Rear section of a flooded swimming robot's hull; 1 a year. Datum: hull centre, x forward, y left, z up, in mm.

- Joins the front section at x = −70, on four 3 mm dowels at y ±84, z ±24. The hull ends at x = −250.
- Carries two steering shafts along y at x = −205, z = 3. Each runs in two 8 mm bushes, flanged at y = 51.5 and 88.8; the flippers start at y = 90. Inside the hull each shaft has a pulley at y = 45.8, 20.9 across its belt. Its set screw, at y = 37.65, is reached from below with the flipper's leading edge turned down, 23° on the right and 20° on the left.
- Servo cradle: M3 at (−183, ±12) and (−103, ±28), z = −13. Electronics box: M3 at (−78.5, ±48.5), z = −9.
- Side shells lie on y = ±88: M3 at x = −108, z ±27.8.
- Main hatch, flush, 134 wide, reaches back to x = −114.5; M3 at (−109.5, 0).
- Rear hatch, 3 thick, flush: corners (−195.5, ±36), (−157, ±79), (−140, ±79); M3 at (−190.5, 0), (−145, 0) and (−152, ±73).
- A 6 mm tether enters from above at x = −124. Inside, a clamp 26 wide and 8 high presses it aft against a face at x = −124: M3 at y ±8, z = 25.
- Ballast discs, 40 across, hang from an M3 stud at x = −112, z = −22.5.
- Each shaft is driven with up to 1.5 N m.
- Fresh water inside and out.

Many seats in one curved shell, needed once, call for filament printing. I use PLA and seal it with epoxy, since it stands in water on both sides. It prints standing on its joint face, which comes out flat for bonding.

The shafts leave the hull well inboard of the flippers, so I add fixed stub fins out to y = 88.8. At the outer bush the fin is 16 thick, which leaves about 4 of plastic round the 8 mm seat. One straight bore makes both seats of a shaft, and it is reamed after printing so that the bushes line up.

The deck is 4 thick and the flanks 8, enough to hold the dowels. Screws go into heat-set inserts. The tether's way is drilled to 6.2 through a raised collar with a flared mouth, which eases the cable's bend. The discs hang in an open well of 44, so they can be changed from outside. Windows in the flanks and holes in the belly let the water in.

The model, in CadQuery:

```python
"""Chassis tail."""

import math
import cadquery as cq

RIGHT, LEFT = -1, 1
SIDES = (RIGHT, LEFT)
BOTH = (1, -1)
ELEVATOR = {RIGHT: 23, LEFT: 20}
INSERT_D = 4
INSERT_HOLE_L = 7
BOSS_D = 10
PANEL_GAP = 0.3
GLUE_GAP = 0.15
HULL_ROWS = [(-250, 40, 4, 2.4), (-246, 44, 9, 2.4), (-237, 52, 14, 2.5), (-222, 64, 18, 2.6), (-190, 85, 25, 2.7), (-153, 109, 31, 2.8),
             (-107, 133, 38, 2.8), (-60, 152, 45, 2.7), (-15, 164, 51, 2.7), (32, 169, 57, 2.6), (68, 165, 59, 2.5), (100, 153, 57, 2.5),
             (128, 131, 53, 2.5), (152, 96, 48, 2.4), (175, 56, 43, 2.2), (198, 39, 40, 2), (221, 39, 42, 2), (248, 44, 47, 2),
             (276, 43, 46, 2), (304, 34, 37, 2), (327, 22, 24, 2), (341, 11, 12, 2), (346, 6, 6, 2), (348, 2, 2, 2)]
HULL_STATIONS = [-250, -248, -244, -237, -226, -210, *range(-190, 91, 20), *range(105, 211, 15), *range(230, 311, 20), 324, 334, 341, 345, 347, 348]
BELLY = max(row[2] for row in HULL_ROWS)
DECK_WALL = 4
HATCH_WALL = 3
LEDGE_WALL = 7
SPLIT_X = -70
FLANK_Y, FLANK_WALL = 88, 8
WINDOW_X, WINDOW_Z, WINDOW_L, WINDOW_H = -118, 0, 66, 30
DOWEL_D, DOWEL_L, DOWEL_Y, DOWEL_Z = 3, 16, 84, 24
TAIL_FACET = [(-252, 24), (-184, 88)]
TAIL_ROOM = [(-218, 51.5), (-192, 51.5), (-166, FLANK_Y - FLANK_WALL)]
STUB_ROWS = [(46, -186.5, -214, 20), (62, -186.5, -219, 18), (88.8, -186.5, -241, 16)]  # y, leading x, trailing x, thickness
FLOOD_D, FLOOD_Y, FLOOD_X = 8, 14, -78
VENT_D = 3
KEY_HOLE_D = 6
TETHER_X, TETHER_D, COLLAR_D, COLLAR_H, COLLAR_TAIL, COLLAR_FLARE = -124, 6, 13, 3, 14, 1
TETHER_BORE = 6.2  # drilled to size through collar and deck
ANCHOR_W = 26
ANCHOR_L = 10
ANCHOR_Z = 25
ANCHOR_H = 8
ANCHOR_PITCH = 16
SHELL_SCREW_X = -108
SHELL_FLANGE = 5
SCREW_SINK = 4.3
MAIN_HATCH_X, MAIN_HATCH_L, MAIN_HATCH_W, MAIN_HATCH_R = -25, 179, 134, 22
REAR_HATCH_LINE, REAR_HATCH_R = [(-195.5, 36), (-157, 79), (-140, 79)], (4, 6, 11)
LEDGE_W, HATCH_SCREW_IN = 5, 5
MAIN_HATCH_SCREW = (MAIN_HATCH_X - MAIN_HATCH_L / 2 + HATCH_SCREW_IN, 0)
REAR_HATCH_SCREWS = [(-190.5, 0), (-145, 0), (-152, 73), (-152, -73)]
ELEVATOR_X, ELEVATOR_Y, ELEVATOR_Z = -205, 90, 3
BUSH_SEAT_D = 8
BUSH_Y = TAIL_ROOM[1][1]
PULLEY_W = 9
PULLEY_HUB_L = 7.3
BELT_Y = 45.8
BELT_ROOM_R = 12.4
CRADLE_Z = -13
CRADLE_SCREWS = [(x, s * y) for x, y in ((-183, 12), (-103, 28)) for s in BOTH]
TRIM_WELL_D = 44
TRIM_WELL_WALL = 4
TRIM_X, TRIM_Z = -112, -22.5  # z of the roof
BOX_X, BOX_Z, BOX_L, BOX_W, BOX_DEPTH, ACRYLIC_T = -16, -37, 104, 76, 40, 6
BOX_RIM_T = 18
BOLT_OUT = 10.5
LID_Z = ACRYLIC_T + BOX_DEPTH
BOLT_X, BOLT_Y = BOX_L / 2 + BOLT_OUT, BOX_W / 2 + BOLT_OUT


def hull_size(x):
    """Half width, half height and fullness at x, on a smooth curve through the rows that never overshoots them."""
    rows = HULL_ROWS
    k = min(max(sum(row[0] <= x for row in rows) - 1, 0), len(rows) - 2)
    step = rows[k + 1][0] - rows[k][0]
    t = (x - rows[k][0]) / step

    def slope(i, column):
        rates = [(rows[j + 1][column] - rows[j][column]) / (rows[j + 1][0] - rows[j][0]) for j in (max(i - 1, 0), min(i, len(rows) - 2))]
        return 2 * rates[0] * rates[1] / sum(rates) if rates[0] * rates[1] > 0 else 0

    return [(1 + 2 * t) * (1 - t) ** 2 * rows[k][c] + t * (1 - t) ** 2 * step * slope(k, c)
            + t * t * (3 - 2 * t) * rows[k + 1][c] + t * t * (t - 1) * step * slope(k + 1, c) for c in (1, 2, 3)]


def deck_z(x, y):
    """Height of the hull's top above its middle plane."""
    width, height, fullness = hull_size(x)
    return height * (1 - (abs(y) / width) ** fullness) ** (1 / fullness)


def facing(at, way):
    """A place whose z axis points that way."""
    return cq.Location(cq.Plane(at, normal=way))


def on_deck(x, y):
    """A place on the hull's top, with z square to the surface."""
    normal = ((deck_z(x - 3, y) - deck_z(x + 3, y)) / 6, (deck_z(x, y - 3) - deck_z(x, y + 3)) / 6, 1)
    return facing((x, y, deck_z(x, y)), normal)


def hull_section(x, wall):
    """The hull's outline across x, or that of the room inside a wall."""
    width, height, fullness = hull_size(x)
    behind, ahead = hull_size(x - 1), hull_size(x + 1)
    width -= wall * math.hypot(1, (ahead[0] - behind[0]) / 2)
    height -= wall * math.hypot(1, (ahead[1] - behind[1]) / 2)
    turns = [k * math.pi / 16 for k in range(17)]
    reach = [(abs(math.cos(t)) ** fullness + abs(math.sin(t)) ** fullness) ** (-1 / fullness) for t in turns]
    halves = []
    for up in BOTH:
        points = [cq.Vector(x, up * width * r * math.cos(t), up * height * r * round(math.sin(t), 9)) for t, r in zip(turns, reach)]
        rise = cq.Vector(0, 0, up * height * math.pi / 16)
        halves.append(cq.Edge.makeSpline(points, tangents=[rise, rise * -1], parameters=list(range(17)), scale=False))
    return cq.Wire.assembleEdges(halves)


def hull(wall=0, start=-250, end=165):
    """The outer form from start to end, or the room inside a wall."""
    return cq.Solid.makeLoft([hull_section(x, wall) for x in HULL_STATIONS if start <= x <= end])


def foil(leading, trailing, thickness, edge=1.0):
    """A symmetrical wing section in the XZ plane, with a blunt trailing edge."""
    shares = [(1 - math.cos(k * math.pi / 10)) / 2 for k in range(11)]
    chord = leading - trailing
    sides = []
    for up in BOTH:
        points = [cq.Vector(leading - s * chord, 0, up * ((thickness - edge / 2) * 1.3 * math.sqrt(s) * (1 - s) + edge / 2 * s)) for s in shares]
        tangents = [cq.Vector(0, 0, up), cq.Vector(-chord, 0, -up * 1.3 * thickness)]
        sides.append(cq.Edge.makeSpline(points, tangents=tangents, parameters=[math.sqrt(s) for s in shares]))
    return cq.Wire.assembleEdges([*sides, cq.Edge.makeLine(sides[0].endPoint(), sides[1].endPoint())])


def outline(half):
    """An outline that is symmetrical about the x axis, from the corners of its upper half."""
    return cq.Workplane("XY").polyline([(x, -y) for x, y in half] + half[::-1]).close()


def main_hatch(grow, height):
    return (
        cq.Workplane("XY")
        .center(MAIN_HATCH_X, 0)
        .rect(MAIN_HATCH_L + 2 * grow, MAIN_HATCH_W + 2 * grow)
        .extrude(height)
        .edges("|Z")
        .fillet(MAIN_HATCH_R + grow)
    )


def rear_hatch(grow, height):
    (x0, y0), (x1, y1), (x2, y2) = REAR_HATCH_LINE
    slant = math.atan2(y1 - y0, x1 - x0)
    line = [(x0 - grow, y0 + grow * math.tan(math.pi / 4 - slant / 2)), (x1 - grow * math.tan(slant / 2), y1 + grow), (x2 + grow, y2 + grow)]
    aft, middle, front = [max(r + grow, 1) for r in REAR_HATCH_R]
    return (
        outline(line)
        .extrude(height)
        .edges("|Z").edges(">>X[1]").fillet(middle)
        .edges("|Z").edges(">X").fillet(front)
        .edges("|Z").edges("<X").fillet(aft)
    )


def hatches(grow, height=BELLY + 10):
    """Blocks with the plans of both hatches."""
    return main_hatch(grow, height).union(rear_hatch(grow, height))


def ridge(rows):
    """A low crest along the middle of the hull's top; here it fairs the tether's collar."""
    sections = []
    for x, width, height in rows:
        foot = deck_z(x, 0) - 1
        corners = [(x, -width / 2 - 0.5, foot), (x, width / 2 + 0.5, foot), (x, 0.5, foot + 1 + height), (x, -0.5, foot + 1 + height)]
        sections.append(cq.Wire.makePolygon([cq.Vector(*corner) for corner in corners], close=True))
    return cq.Solid.makeLoft(sections, True)


def pegs(places, diameter, bottom, top):
    """Cylinders along the z axes of these places, from bottom to top."""
    peg = cq.Solid.makeCylinder(diameter / 2, top - bottom, cq.Vector(0, 0, bottom))
    return cq.Compound.makeCompound([peg.moved(place) for place in places])


SHELL_SEATS = [facing((SHELL_SCREW_X, s * FLANK_Y, up * round(deck_z(SHELL_SCREW_X, FLANK_Y + SHELL_FLANGE) - SCREW_SINK, 1)), (0, s, 0)) for s in SIDES for up in BOTH]
HATCH_SEATS = [on_deck(x, y) * cq.Location((0, 0, -HATCH_WALL - 0.3)) for x, y in [MAIN_HATCH_SCREW, *REAR_HATCH_SCREWS]]
BOX_SEATS = [cq.Location((BOX_X - BOLT_X, s * BOLT_Y, BOX_Z + LID_Z - BOX_RIM_T)) for s in BOTH]
CRADLE_SEATS = [cq.Location((x, y, CRADLE_Z)) for x, y in CRADLE_SCREWS]
ANCHOR_SEATS = [facing((TETHER_X, s * ANCHOR_PITCH / 2, ANCHOR_Z), (1, 0, 0)) for s in SIDES]
TRIM_SEAT = facing((TRIM_X, 0, TRIM_Z), (0, 0, -1))
TAIL_SEATS = [*SHELL_SEATS, *HATCH_SEATS, *BOX_SEATS, *CRADLE_SEATS, *ANCHOR_SEATS, TRIM_SEAT]
DOWEL_PLACES = [facing((SPLIT_X, s * DOWEL_Y, up * DOWEL_Z), (1, 0, 0)) for s in SIDES for up in BOTH]
SET_SCREW_Y = BELT_Y - PULLEY_W / 2 - PULLEY_HUB_L / 2

inner_y = FLANK_Y - FLANK_WALL

ledges = hatches(4).cut(hull(LEDGE_WALL, -226, 150))

room = (
    outline([*TAIL_ROOM, (SPLIT_X + 10, inner_y)])
    .extrude(BELLY + 10, both=True)
    .intersect(hull(DECK_WALL, -226, 150))
    .cut(ledges)
    .cut(pegs(HATCH_SEATS, BOSS_D, -INSERT_HOLE_L - 1, 6))
    .cut(pegs([*BOX_SEATS, *CRADLE_SEATS], BOSS_D + 2, -BELLY, 0))
    .cut(pegs([TRIM_SEAT], TRIM_WELL_D + 2 * TRIM_WELL_WALL, -TRIM_WELL_WALL, BELLY - TRIM_WELL_WALL))
    .cut(pegs([TRIM_SEAT], BOSS_D, -INSERT_HOLE_L - 1.5, 0))
    .cut(
        cq.Workplane("XY", origin=(TETHER_X - ANCHOR_L / 2, 0, ANCHOR_Z - ANCHOR_H / 2))
        .box(ANCHOR_L, ANCHOR_W, 30, centered=(True, True, False))
    )
)

recesses = hatches(PANEL_GAP).cut(hull(HATCH_WALL, -226, 150))

openings = (
    hatches(-LEDGE_W, BELLY)
    .translate((0, 0, 10))
    .intersect(cq.Workplane("XY").box(800, MAIN_HATCH_W, 400))
    .cut(pegs(HATCH_SEATS, BOSS_D + 0.4, -60, 60))
)

tail = (
    outline([*TAIL_FACET, (SPLIT_X, FLANK_Y)])
    .extrude(BELLY + 10, both=True)
    .intersect(hull())
)

# Fixed stub fins carry the elevator shafts.
for s in SIDES:
    sections = [foil(leading, trailing, thickness).moved(cq.Location((0, s * y, ELEVATOR_Z))) for y, leading, trailing, thickness in STUB_ROWS]
    tail = tail.union(cq.Solid.makeLoft(sections, True))

for hollow in (room, recesses, openings):
    tail = tail.cut(hollow)

# Collar round the tether, faired aft; its mouth flares to ease the bend
collar_top = deck_z(TETHER_X, 0) + COLLAR_H
collar = cq.Workplane("XY", origin=(TETHER_X, 0, collar_top - 2 * COLLAR_H)).circle(COLLAR_D / 2).extrude(2 * COLLAR_H)
tail = (
    tail.union(collar)
    .union(ridge([(TETHER_X - COLLAR_TAIL, 1, 0.3), (TETHER_X - 3, COLLAR_D - 4, COLLAR_H - 0.5)]))
    .cut(pegs([cq.Location((TETHER_X, 0, ANCHOR_Z - ANCHOR_H))], TETHER_BORE, 0, 40))
    .cut(cq.Solid.makeCone(TETHER_D / 2, TETHER_D / 2 + COLLAR_FLARE, COLLAR_H, cq.Vector(TETHER_X, 0, collar_top - COLLAR_H)))
)

# Windows and holes through which the hull floods
for s in SIDES:
    window = (
        cq.Workplane("XZ", origin=(0, s * (inner_y + FLANK_WALL / 2), 0))
        .center(WINDOW_X, WINDOW_Z)
        .slot2D(WINDOW_L, WINDOW_H)
        .extrude(FLANK_WALL, both=True)
    )
    tail = tail.cut(window)
tail = tail.cut(pegs([cq.Location((FLOOD_X, s * FLOOD_Y, 0)) for s in SIDES], FLOOD_D, -BELLY - 5, 0))

# A well in the belly sinks the trim weights; it is vented at its rim
tail = tail.cut(pegs([TRIM_SEAT], TRIM_WELL_D, 0, BELLY))
tail = tail.cut(pegs([cq.Location((TRIM_X + TRIM_WELL_D / 2, 0, TRIM_Z))], VENT_D, -TRIM_WELL_WALL - 0.5, TRIM_WELL_WALL + 0.5))

# One reamed bore seats both bushes of a shaft; key holes lie under the pulleys' set screws
for s in SIDES:
    shaft = facing((ELEVATOR_X, s * BUSH_Y, ELEVATOR_Z), (0, s, 0))
    set_screw = cq.Location((ELEVATOR_X, s * SET_SCREW_Y, ELEVATOR_Z), (0, 1, 0), ELEVATOR[s])
    tail = (
        tail.cut(pegs([shaft], BUSH_SEAT_D, 0, ELEVATOR_Y - BUSH_Y))
        .cut(pegs([shaft], 2 * BELT_ROOM_R, -PULLEY_W - 3, 0))
        .cut(pegs([set_screw], KEY_HOLE_D, -40, 0))
    )

tail = tail.cut(pegs(TAIL_SEATS, INSERT_D, 0.2 - INSERT_HOLE_L, 0.8))
tail = tail.cut(pegs(DOWEL_PLACES, DOWEL_D + 2 * GLUE_GAP, -(DOWEL_L + 1) / 2, (DOWEL_L + 1) / 2))

result = tail
```
